This is the front half of a toy robot's trunk, 60,000 a year, measured with x across, y backward and z up along the trunk. It meets the back half at y = 7 mm with 2 mm tapping screws at (x, z) = (±9, 65) and (0, 28.2); together they hold two 6 mm shoulder balls at (±15, 7, 75), a 3 × 4 mm rubber brake pad 3.9 mm below each, and the neck's 4.8 mm square foot, which takes a 30 N push and has a tang 2.6 mm wide below it, down to z = 62; the fronts of both are at y = 9.8. Chest armour seats at y = −13.3 on a 5/32 inch bolt at z = 45.3, with a square nut 6.35 × 2 mm, and has a 2.1 mm locating hole at z = 55, while side bolts at y = 7, z = 33, whose nuts are the same and lie half in each half of the trunk, clamp the trunk between brackets whose front edges lie at y = 0 up to z = 43, and it must not tip about them. A strut outside each bracket laps that edge with a lip, whose front is at y = −2 from z = 12.8 to 24.6.

The seam runs through the balls' centres, so each half carries half a cup and the mould opens straight. The lips close to 5.4 mm over the 6 mm balls, which can't come out once the screws are in. Half of each pad lies in a seat 2.7 mm across and 3 mm deep, so the rubber is gripped and has some length to swell into.

ABS with 1.3 mm walls suits the thin, deep shell. Each screw boss ends in a spigot 3.5 mm across and 0.9 mm long, which lines the halves up before the screw bites. A rib reaches back to y = 9.7 and supports the neck's foot and its tang.

The chest nut lies in a square frame, and two lugs are staked hot over it, so a child can't lose it. A peg of 2 mm above the bolt keeps the armour straight. Lugs in front of the brackets, at z = 39.5 to 42.5, stop the trunk from tipping back about its side bolts. If it tips forward, the belly's rear edges at y = −2.1 meet the struts' lips after 0.1 mm.

CAD program (build123d, mm):

```python
"""Torso front."""

import functools
import math
from build123d import *

DRAFT = 1
THIN = 1.3
SLIP, PLAY = 0.1, 0.2  # clearances: SLIP round the balls and stems and before the neck and brackets, PLAY across the chest nut
PILOT = 1.6
BOSS = 4.2
PILOT_DEPTH = 5.5
PEG, LEAD_IN = 2, 0.3
PAD_D = 3
PAD_SEAT = 2.7
PAD_BOSS = 5
SQUEEZE = 0.6
HOLE = 4.2
NUT, NUT_T = 6.35, 2  # the standard square nut
NUT_SEAT, NUT_FRAME, NUT_RIM, LUG_W, LUG = NUT + PLAY, NUT + 2.4, 0.4, 4, 0.8  # its pocket, and the lugs staked over it
SPLIT, BACK = 7, 17  # the halves' seam and the back
CHEST_HALF, CHEST_FRONT, CHEST_Z = 13, -6, (41, 71)
CHEST_BEVEL = (9, 3.3, 47.7)  # half width at the front, y and z where the sides start to narrow
WAIST_HALF, WAIST_FRONT, WAIST_Z = 11.05, -2.2, 25.5
RIB_CAGE = (10.6, -4.8, 29.5, 42)  # half width, front, from, to
BELLY_HALF, BELLY_REAR, BELLY_SIDE, BELLY_Z, BELLY_SHOULDER = 12.2, -2.1, -4.2, 4.4, (23, 34)
BELLY_PAD, BELLY_SKIRT, ARCH = (8.9, 11.3, 6.3, 22.3), (9.5, 10.8, 17, 26.2), (8.4, 12.4)
RIDGE_HALF, RIDGE_FRONT, RIDGE_TOP = 3.9, -13.3, 66
RECESSES, RECESS, RECESS_HOLE = (16.3, 23.8, 31.3), (2.9, 4, 1), 1.6
SIDE_BLOCK = (17.8, 47.5, 71.5, 2.5, 16)  # x, z from and to, y of its front and back
SIDE_FRONT_RIBS = [(14, 17, 59, 71, 1.9), (16, 18.8, 48.2, 71.2, 4.4), (17, 19.8, 50, 62, 5.8)]  # x, z, y of the face
SIDE_BACK_RIBS = [(16, 18.8, 48.2, 65.6, 12.5), (17, 19.8, 50, 62, 8.6), (17, 19.4, 63.5, 70.4, 10.4),
                  (16.8, 18.7, 64.4, 66, 15), (16.8, 18.8, 69.6, 71.2, 15)]  # the last two frame a recess
BACK_PACK = (15, 51, 61, 19.5)  # half width, z from and to, y
SIDE_BOLT, CHEST_BOLT, CHEST_PEG = 33, 45.3, 55
TORSO_SCREWS = [(-9, 65), (9, 65), (0, 28.2)]
SPIGOT_D = 3.5
SPIGOT_L = 0.9
LEAN_STOP = (12.6, 39.5, 42.5, 2.6)  # x, z from and to, depth: a lug before each bracket
BALL = 6
CUP_R = 4.7
CUP_SLIT = 2.2
STEM = 3.5
COLLAR, COLLAR_RIM, COLLAR_FOOT, COLLAR_SEAT = (15, SPLIT, 75), 3.3, 8.6, 3  # the last: the pad's seat in each half, which leaves it a sixth of free room
COLLAR_MOUTH = (6, 57, 42)  # the stem's reach outward from upright, and fore and aft; the lips stand 5.4 apart
COLLAR_TIE, TIE_CORE = [(8.8, 66.6), (11, 64.8), (14.6, 69.4), (14.6, 70.8), (8.8, 70.8)], (11.4, 69.2, 1.9)  # a cored web from each cup to the screw beside it
NECK_PATH = [(12.2, 72.4), (14.4, 78), (9.6, 83.4)]
NECK_FOOT, NECK_TANG = (4.8, 7.2, 1.2), (2.6, 62)  # square, flanges and their thickness; the tang's width and end


def sin(angle):
    return math.sin(math.radians(angle))


def cos(angle):
    return math.cos(math.radians(angle))


def tan(angle):
    return math.tan(math.radians(angle))


X, Y, Z = Vector(1, 0, 0), Vector(0, 1, 0), Vector(0, 0, 1)
FRONT, SIDE = Plane.XZ, Plane.YZ  # sketches on FRONT are (x, z) and rise toward -y; on SIDE (y, z), toward +x
SIDE_NUT_X = WAIST_HALF - THIN - 0.1
ROOF = SIDE_BLOCK[2]
BALL_SEAT, PAD_OFF = BALL + SLIP, BALL / 2 + PAD_D / 2 - SQUEEZE
COLLAR_PAD = (COLLAR[0], COLLAR[2] - PAD_OFF)
CHEST_NUT = Plane((0, RIDGE_FRONT + THIN + NUT_T, CHEST_BOLT), x_dir=X, z_dir=Y)


def pad(outline, base, top, corner=0.0, edge=0.0, on=Plane.XY, taper=DRAFT):
    """A drafted block from base to top over an outline: (u0, u1, v0, v1) or points. corner and edge round it."""
    if isinstance(outline, tuple):
        u0, u1, v0, v1 = outline
        outline = [(u0, v0), (u1, v0), (u1, v1), (u0, v1)]
    with BuildPart() as block:
        with BuildSketch() as plan:
            Polygon(*outline, align=None)
            if corner:
                fillet(plan.vertices(), corner)
        extrude(amount=abs(top - base))
        if taper:
            draft(block.faces().sort_by(Axis.Z)[1:-1], Plane.XY, taper)
        if edge:
            fillet(block.faces().sort_by(Axis.Z)[-1].edges(), edge)
        if top < base:
            mirror(about=Plane.XY, mode=Mode.REPLACE)
    return block.part.moved(on.offset(base).location)


def post(u, v, diameter, base, top, on=Plane.XY, taper=0.0, lead=0.0):
    """A round boss, pin or hole from base to top, narrowing by taper, with a chamfer of lead at its top."""
    length, r = abs(top - base), diameter / 2
    tip = r - length * tan(taper)
    with BuildPart() as round_one:
        with BuildSketch(Plane.XZ):
            Polygon((0, 0), (r, 0), *([(tip, length - lead), (tip - lead, length)] if lead else [(tip, length)]), (0, length), align=None)
        revolve()
    return round_one.part.moved(on.location * Pos(u, v, base) * Rot(180 * (top < base), 0, 0))


def pilot(u, v, base, top, on=Plane.XY):
    """The cored hole that a tapping screw cuts its thread in."""
    return post(u, v, PILOT + 0.05, base, top, on, 0.6)


def lead_in(u, v, diameter, mouth, inward, on=Plane.XY):
    """The chamfer at a bore's mouth; inward is 1 or -1."""
    return post(u, v, diameter + 2 * LEAD_IN, mouth, mouth + inward * 2 * LEAD_IN, on, 45)


def cuboid(x0, x1, y0, y1, z0, z1):
    return pad((x0, x1, y0, y1), z0, z1, taper=0)


def ball(centre, radius):
    with BuildPart() as sphere:
        Sphere(radius)
    return sphere.part.moved(Pos(centre))


def hewn(facets, radius=0.0, inset=0.0):
    """The convex body behind facets (normal, point) with all edges rounded; inset gives the room inside a wall."""
    with BuildPart() as body:
        Box(300, 300, 300)
        for normal, point in facets:
            normal = Vector(normal).normalized()
            split(bisect_by=Plane(Vector(point) - normal * max(radius, inset), z_dir=normal), keep=Keep.BOTTOM)
        if radius > inset:
            offset(amount=radius - inset, kind=Kind.ARC)
    return body.part


def through(a, b, toward, lean=0.0):
    """The facet through the points a and b that faces most nearly toward, turned about them by lean."""
    along = (Vector(b) - Vector(a)).normalized()
    normal = Vector(toward) - along * along.dot(Vector(toward))
    return normal.rotate(Axis((0, 0, 0), along), lean), Vector(a)


def both(*facets):
    """Facets and their mirror images."""
    return [(Vector(side * Vector(n).X, Vector(n).Y, Vector(n).Z), Vector(side * Vector(p).X, Vector(p).Y, Vector(p).Z)) for n, p in facets for side in (1, -1)]


def pair(shape):
    return [shape, shape.mirror(Plane.YZ)]


def grown(outline, by):
    u0, u1, v0, v1 = outline[:4]
    return u0 - by, u1 + by, v0 - by, v1 + by


def around(u, v, width, height):
    return u - width / 2, u + width / 2, v - height / 2, v + height / 2


def nut_lugs(face, staked=True):
    """Two lugs on the frame round a nut, whose free face is given: moulded upright, and staked hot over its edges."""
    inner, outer = NUT_SEAT / 2, NUT_FRAME / 2 - 0.1
    reach = NUT / 2 - LUG if staked else inner
    top = LUG if staked else LUG * (outer - NUT / 2 + LUG) / (outer - inner)
    return [pad((-LUG_W / 2, LUG_W / 2, *sorted((way * reach, way * outer))), 0, top, on=face, taper=0) for way in (1, -1)]


def torso_facets(way, half, z0, z1, face):
    """A block that is drafted from the seam to its face; way is -1 for the front half and 1 for the back."""
    lean = Y * way * tan(DRAFT)
    return [(Y * way, Y * face), (Y * -way, Y * (SPLIT - 8 * way)), (lean + Z, (0, SPLIT, z1)), (lean - Z, (0, SPLIT, z0)), *both((lean + X, (half, SPLIT, 0)))]


@functools.cache
def torso_body(way, inset=0.0):
    """Chest, side blocks and waist of one half, and the front's belly and ridge; they run on past the seam."""
    narrow, bevel_y, bevel_z = CHEST_BEVEL
    lean = Y * way * tan(DRAFT)
    corner, _ = through((CHEST_HALF, SPLIT, bevel_z), (narrow, SPLIT, CHEST_Z[0]), X)
    chest = torso_facets(way, CHEST_HALF, *CHEST_Z, BACK if way > 0 else CHEST_FRONT) + both((corner.normalized() + lean, (CHEST_HALF, SPLIT, bevel_z)))
    if way < 0:
        chest += both(through((CHEST_HALF, bevel_y, 0), (narrow, CHEST_FRONT, 0), X))
    with BuildPart() as body:
        add(hewn(chest, 0.8, inset))
        add(hewn(torso_facets(way, *SIDE_BLOCK[:3], SIDE_BLOCK[4 if way > 0 else 3]), 0.8, inset))
        add(hewn(torso_facets(way, WAIST_HALF, WAIST_Z, bevel_z + 3, BACK - 0.5 if way > 0 else WAIST_FRONT), 0.8, inset))
        if way > 0:
            half, z0, z1, face = BACK_PACK
            add(pad(grown((-half, half, z0, z1), -inset), -SPLIT - 2, -face + inset, 2.6 - inset, 2 - inset, FRONT))
        else:
            half, face, z0, z1 = RIB_CAGE
            add(pad(grown((-half, half, z0, z1 + 3), -inset), -2, -face - inset, max(0.8 - inset, 0), max(0.6 - inset, 0), FRONT))
            shoulder, _ = through((BELLY_HALF, 0, BELLY_SHOULDER[0]), (RIDGE_HALF, 0, BELLY_SHOULDER[1]), X)
            add(hewn([(Y, Y * (BELLY_REAR + 3 * inset)), (lean - Z, Z * (BELLY_Z - 2 * inset)), (-Y, Y * (RIDGE_FRONT + 0.6)),
                      *both((lean + X, (BELLY_HALF, BELLY_REAR, 0)), through((BELLY_HALF, BELLY_SIDE, 0), (RIDGE_HALF, RIDGE_FRONT + 0.4, 0), X),
                            (shoulder.normalized() + lean * 3, (BELLY_HALF, BELLY_REAR, BELLY_SHOULDER[0])))], 0, inset))
            add(pad(grown((-RIDGE_HALF - 0.1, RIDGE_HALF + 0.1, ARCH[1] - 2 - 2 * inset, RIDGE_TOP), -inset), 3, -RIDGE_FRONT - 1.5 * inset, 0, max(0.4 - inset, 0), FRONT))
            add(pad(grown(around(0, CHEST_BOLT, NUT + 2 * THIN + 0.6, NUT + 2 * THIN + 0.6), -inset), 3, -RIDGE_FRONT - inset, 0, 0, FRONT))
    return body.part


def collar_mouth(way):
    """The room that the link's stem sweeps in one half of the left collar."""
    inner, outer, swing = COLLAR_MOUTH
    middle, lean, r = Vector(sin((inner + outer) / 2), 0, cos((inner + outer) / 2)), Y * way * tan(DRAFT), (STEM + SLIP) / 2
    normals = [Vector(-cos(inner), 0, sin(inner)) + lean, Vector(cos(outer), 0, -sin(outer)) + lean, *(Y * k * cos(swing) - middle * sin(swing) for k in (1, -1))]
    return hewn([*((normal, normal.normalized() * r) for normal in normals), (middle, middle * 2 * CUP_R)], r)


def collar_cup(half):
    """The left collar's cup, open upward and outward, with a slit in front and behind. Its inner and outer lips close over the ball."""
    with BuildPart() as cup:
        Sphere(CUP_R)
        split(bisect_by=Plane.XY.offset(COLLAR_RIM), keep=Keep.BOTTOM)
        add(collar_mouth(half), mode=Mode.SUBTRACT)
        with BuildPart(mode=Mode.PRIVATE) as foot:
            add(post(0, 0, COLLAR_FOOT, ROOF - COLLAR[2] - 0.9, -1.6))
            for way in (1, -1):
                split(bisect_by=Plane((SIDE_BLOCK[0] - COLLAR[0] - 0.2, 0, 0), z_dir=-X + Y * way * tan(2)))
        add(foot.part)
        add(pad((-CUP_SLIT / 2, CUP_SLIT / 2, -0.8, 8), -CUP_R - 1, CUP_R + 1, 1, on=FRONT, taper=0), mode=Mode.SUBTRACT)
    return cup.part.moved(Pos(COLLAR))


def side_bolt_holes():
    return pair(post(SPLIT, SIDE_BOLT, HOLE, SIDE_NUT_X - NUT_T - 2, WAIST_HALF + 1, SIDE))


def torso_half(way):
    """What both halves share: the shell, the cups, the nuts' pockets and the side bolts' holes."""
    with BuildPart() as half:
        add(torso_body(way))
        add([s for x0, x1, z0, z1, y in (SIDE_BACK_RIBS if way > 0 else SIDE_FRONT_RIBS) for s in pair(pad((x0, x1, z0, z1), -SPLIT, -y, 0.6, 0.4, FRONT))])
        add(pair(collar_cup(way)))
        add(torso_body(way, THIN), mode=Mode.SUBTRACT)
        split(bisect_by=Plane((0, SPLIT, 0), z_dir=Y * way))
        wall = SIDE_BLOCK[4 if way > 0 else 3] - way * THIN
        with BuildPart(mode=Mode.PRIVATE) as boss:  # holds the pad under each cup
            add([post(*COLLAR_PAD, PAD_BOSS, -wall - way * 0.3, -SPLIT, FRONT, 0.6), pad(COLLAR_TIE, -BACK if way > 0 else -CHEST_FRONT, -SPLIT, on=FRONT, taper=0.6)])
            add(torso_body(way, THIN / 2), mode=Mode.INTERSECT)
            add(post(*COLLAR_PAD, PAD_BOSS - 0.3, -SPLIT, -SPLIT - way * (COLLAR_SEAT + 1), FRONT, DRAFT))
            add(post(*TIE_CORE, -SPLIT, -wall, FRONT, 0.6), mode=Mode.SUBTRACT)
        add(pair(boss.part))
        add(pair(post(*COLLAR_PAD, PAD_SEAT, -SPLIT, -SPLIT - way * COLLAR_SEAT, FRONT) + lead_in(*COLLAR_PAD, PAD_SEAT, -SPLIT, -way, FRONT)), mode=Mode.SUBTRACT)
        floor, pocket = (BACK - 0.5 if way > 0 else RIB_CAGE[1]) - way * THIN, around(SIDE_NUT_X - NUT_T / 2 - 0.05, SIDE_BOLT, NUT_T + 0.1, NUT + 0.2)
        with BuildPart(mode=Mode.PRIVATE) as cage:
            add(pad(grown(pocket, 1.2), -floor - way * 0.5, -SPLIT, on=FRONT, taper=0.6))
            add(torso_body(way, THIN / 2), mode=Mode.INTERSECT)
        add(pair(cage.part))
        add(pair(pad(pocket, -SPLIT, -SPLIT - way * (NUT / 2 + 0.1), on=FRONT)), mode=Mode.SUBTRACT)
        add(pair(pad(around(SIDE_NUT_X - NUT_T / 2 - 0.25, SIDE_BOLT, NUT_T - 0.4, NUT - 1.6), -SPLIT, -floor + way * 0.3, on=FRONT, taper=0.6)), mode=Mode.SUBTRACT)
        add(side_bolt_holes(), mode=Mode.SUBTRACT)
        add(pair(ball(COLLAR, BALL_SEAT / 2)), mode=Mode.SUBTRACT)
    return half.part


def arch():
    half, top = ARCH
    with BuildPart() as cut:
        with BuildSketch(FRONT):
            with BuildLine():
                Polyline((-RIDGE_HALF, top - 0.3), (-half, BELLY_Z), (-half, 0), (half, 0), (half, BELLY_Z), (RIDGE_HALF, top - 0.3))
                ThreePointArc((RIDGE_HALF, top - 0.3), (0, top + 0.5), (-RIDGE_HALF, top - 0.3))
            make_face()
        extrude(amount=-RIDGE_FRONT + 1)
    return cut.part


def ridge_recesses():
    return [pad(around(0, z, *RECESS[:2]), -RIDGE_FRONT + 0.5, -RIDGE_FRONT - RECESS[2], 0.2, on=FRONT, taper=0) for z in RECESSES]


@functools.cache
def torso_front_body():
    x0, x1, z0, z1 = BELLY_PAD
    with BuildPart() as inside:
        add([post(x, z, BOSS + 0.4, -RIDGE_FRONT, -SPLIT, FRONT, 0.9) for x, z in TORSO_SCREWS])
        add(pad(grown((0.6 - WAIST_HALF, WAIST_HALF - 0.6, WAIST_Z, WAIST_Z + THIN), 0.3), -RIDGE_FRONT, -SPLIT, on=FRONT, taper=0.7))
        add(pad(around(0, CHEST_BOLT, NUT_FRAME, NUT_FRAME), -RIDGE_FRONT, -RIDGE_FRONT - THIN - NUT_T - NUT_RIM, on=FRONT))
        add(pad((-0.7, 0.7, NECK_TANG[1], ROOF), -RIDGE_FRONT, NECK_FOOT[0] / 2 + SLIP - NECK_PATH[0][0], on=FRONT, taper=0.5))  # backs the neck's tang
        add(torso_body(-1, THIN / 2) + cuboid(-10, 10, BELLY_REAR - 1, SPLIT, WAIST_Z - 1, WAIST_Z + 2), mode=Mode.INTERSECT)
    with BuildPart() as front:
        add(torso_half(-1))
        with BuildPart(mode=Mode.PRIVATE) as pads:
            add(pair(pad((x0, x1, z0, z1), -BELLY_SIDE, -BELLY_SIDE + 3.9, 0.7, 0.5, FRONT)))
            add(torso_body(-1, THIN / 2), mode=Mode.SUBTRACT)
        add(pads.part)
        add(inside.part)
        add(pair(pad(BELLY_SKIRT, -BELLY_SIDE + 1.1, -SPLIT, on=FRONT, taper=0.6)))
        add(pair(pad((*BELLY_SKIRT[:2], BELLY_Z + 3, BELLY_SKIRT[2] + 1), -BELLY_SIDE + 1.1, -0.5, on=FRONT, taper=0.6)))
        root = (BELLY_SKIRT[0], BELLY_HALF - THIN + 0.2, BELLY_Z + 3, BELLY_SHOULDER[0])  # joins each skirt fully to the belly's side
        add(pair(pad(root, -BELLY_SIDE + 1.1, -BELLY_REAR, on=FRONT, taper=0.6)))
        add(pad(around(0, ROOF - THIN / 2 - 0.05, NECK_FOOT[0] - 0.2, THIN - 0.1), -SPLIT, -NECK_PATH[0][0] + NECK_FOOT[0] / 2, on=FRONT, taper=0.6))
        reach, low, high, depth = LEAN_STOP
        add([*pair(pad((WAIST_HALF - 1, reach, low, high), SLIP, depth, 0.3, on=FRONT)), *pair(pad((WAIST_HALF - 1, WAIST_HALF + 0.09, low, high), SLIP, -SPLIT, on=FRONT, taper=0.6))])
        add(post(0, CHEST_PEG, PEG, -RIDGE_FRONT - 0.2, -RIDGE_FRONT + 1.8, FRONT, lead=0.3))
        add([arch(), *ridge_recesses(), post(0, CHEST_BOLT, HOLE, -RIDGE_FRONT + 1, -RIDGE_FRONT - 3, FRONT)], mode=Mode.SUBTRACT)
        add(pad(around(0, CHEST_BOLT, NUT_SEAT, NUT_SEAT), -RIDGE_FRONT - THIN, -RIDGE_FRONT - THIN - NUT_T - 1, on=FRONT, taper=0), mode=Mode.SUBTRACT)
        add([post(0, z, RECESS_HOLE, -RIDGE_FRONT, -RIDGE_FRONT - 3, FRONT) for z in RECESSES], mode=Mode.SUBTRACT)
        add([post(x, z, SPIGOT_D, -SPLIT, -SPLIT - SPIGOT_L, FRONT, lead=LEAD_IN) for x, z in TORSO_SCREWS])
        add([pilot(x, z, -SPLIT - SPIGOT_L, -SPLIT + PILOT_DEPTH + 2, FRONT) for x, z in TORSO_SCREWS], mode=Mode.SUBTRACT)
    return front.part


staked = True

with BuildPart() as front:
    add(torso_front_body())
    add(nut_lugs(CHEST_NUT, staked))

result = front.part
```
